Children can reach the side of this countertop food machine, where a 120 mm axial fan draws in 155 m³/h of room air through a round opening of 108 mm. Design the guard that lies between the cabinet wall and the fan's frame and keeps fingers off the blades. Four M4 studs on a 105 mm square, centred on the opening, pass from the wall through guard and fan; their length leaves up to 2 mm for the guard. The fan can build up 360 Pa, most of which is needed further on. 300 a year.

Fingers set the hole size, and airflow sets how many holes there are. I take 5 mm holes, too small for a child's finger, in a triangular pattern at 6 mm pitch. That leaves 1 mm bars and makes the field 63% open.

The 108 mm opening takes 253 holes, some 5,000 mm² in all. At 155 m³/h the air passes at 8.7 m/s, a dynamic pressure of 0.5 × 1.2 × 8.7² = 45 Pa, which the fan can spare.

The plate is 1 mm DC01 steel, laser cut and powder coated. It is 120 mm square like the fan's frame, so the fan clamps it all round, and its four 4.5 mm holes go over the studs. It needs no fastening of its own.

The part in FreeCAD (millimetres):

```python
"""Intake screen."""

import math
import FreeCAD as App
import Part
from FreeCAD import Vector

INTAKE_D = 108
FAN_SIDE = 120
FAN_PITCH = 105
SCREEN_T = 1
FAN_BOLTS = [(a * FAN_PITCH / 2, b * FAN_PITCH / 2) for a in (-1, 1) for b in (-1, 1)]
CLEAR = {3: 3.4, 4: 4.5, 5: 5.5, 8: 8.5}


def discs(d, places):
    return [Part.makeCylinder(d / 2, SCREEN_T + 2, Vector(x, y, -1)) for x, y in places]


pitch = 6
spots = [(pitch * (i + j % 2 / 2), pitch * j * math.sin(math.pi / 3)) for i in range(-9, 10) for j in range(-10, 11)]

screen = Part.makeBox(FAN_SIDE, FAN_SIDE, SCREEN_T, Vector(-FAN_SIDE / 2, -FAN_SIDE / 2, 0))
screen = screen.makeFillet(5, [e for e in screen.Edges if abs(e.BoundBox.ZLength - SCREEN_T) < 0.01])
screen = screen.cut(discs(CLEAR[4], FAN_BOLTS) + discs(5, [p for p in spots if math.hypot(*p) < INTAKE_D / 2 - 3]))

result = screen
Part.show(result)
```
